When a robot's arm overruns its shoulder travel, a cast lug swings into a fixed abutment, and this part takes the blow between them. The abutment's flat face is 64 mm long, away from the axis, and 38 mm wide, with an M5 thread 11 mm deep in its middle, 218 mm from the shoulder axis measured along the face. Along one long side of a block 38 mm wide the arm passes 6 mm away; along the other, at one of the two abutments, a wall of the casting stands 1 mm away. At the end of normal travel the lug is 64 mm off that face. It can arrive at 0.68 m/s. The robot's load of 50 kg, up to 2.09 m from the axis, then carries some 1,050 J by itself, and the arm's own mass adds to that. The part should absorb about 800 J and push back with no more than about 56 kN, which is what the gearbox bears. The lug must never strike metal. It is replaced after a blow. Two go into each robot, 2,400 a year.

Energy sets the volume and force sets the area. I choose urethane of 95 Shore A and fill the abutment: 62 x 38 mm, 60 mm thick, or about 130 cm³ after draft, roundings and hole. 800 J is then 6.2 J/cm³, and 56 kN over some 2,170 mm² is 26 MPa. Both belong to a squeeze of one half and are still to be tested at the speed of a blow.

They also suppose free sides. At half its height the block spreads from 38 to about 54 mm, but between wall and arm it has only 45 mm, and there it will push back harder than a free block. I ask the casting's designer to cut that wall back by 12 mm, which makes the room 57 mm wide. The test must be made with the arm's side in place.

Nor is 800 J enough for a loaded arm that comes stretched out at 0.68 m/s. The load's 1,050 J alone would take a block 79 mm thick, and the lug leaves 64 mm. While the block gives 30 mm, the load also sinks by up to 0.29 m, which adds 140 J. No block within the brief cures that: one that filled all 64 mm would take some 850 J, and a broader one would push back with more than 56 kN.

So the choice is the lead engineer's, and the block must not be made before it. One way is a monitored speed limit near both ends of travel. It must hold the lug below 0.53 m/s, and lower still for the arm's own mass and weight, which are yet to be reckoned in. The other is to give up travel: for the load and its sinking alone the block would have to be about 96 mm thick, which costs some 9° at each end, and the arm itself would take more. I advise the limit, as the arm has to slow down there anyway. Either way the control must cut the drive before the lug arrives, for the motor could add some 920 J more on this block, and some 1,470 J on one 96 mm thick.

The block is pressed in a two-part mould. Its sides have 0.6° of draft, its upright corners a 6 mm radius and its struck edges 5 mm, so they don't tear.

A shoulder screw only keeps it in place. The stepped hole leaves a web of 10.5 mm under a 10 mm shoulder, which grips by 0.5 mm. The 4.5 mm head then ends 14.5 mm above the abutment. Squeezed to 30 mm, the block still keeps the lug 15.5 mm away from it.

The model below is of the block alone. The cut-back wall, the speed limit or shorter travel, and the drive cut-off lie outside it and are still to come.

The part in CadQuery (millimetres):

```python
"""Shoulder pad."""

import cadquery as cq

SHOULDER_PAD = (62, 38, 60)  # length, width, t
PAD_ROUND, PAD_DRAFT, PAD_GRIP = 5, 0.6, 0.5
PAD_SHOULDER, PAD_HEAD = (6, 10), (10, 4.5)  # ISO 7379: diameter, length
length, width, t = SHOULDER_PAD

web = PAD_SHOULDER[1] + PAD_GRIP
outline = cq.Sketch().rect(length, width).vertices().fillet(PAD_ROUND + 1)
bore = (
    cq.Workplane("XZ")
    .polyline([
        (0, 0),
        (PAD_SHOULDER[0] / 2, 0),
        (PAD_SHOULDER[0] / 2 + 0.2, web),
        (PAD_HEAD[0] / 2 + 0.2, web),
        (PAD_HEAD[0] / 2 + 0.8, t),
        (0, t),
    ])
    .close()
    .revolve(360, (0, 0, 0), (0, 1, 0))
)
pad = (
    cq.Workplane("XY")
    .placeSketch(outline)
    .extrude(t, taper=PAD_DRAFT)
    .faces(">Z")
    .edges()
    .fillet(PAD_ROUND)
    .cut(bore)
)

result = pad
```
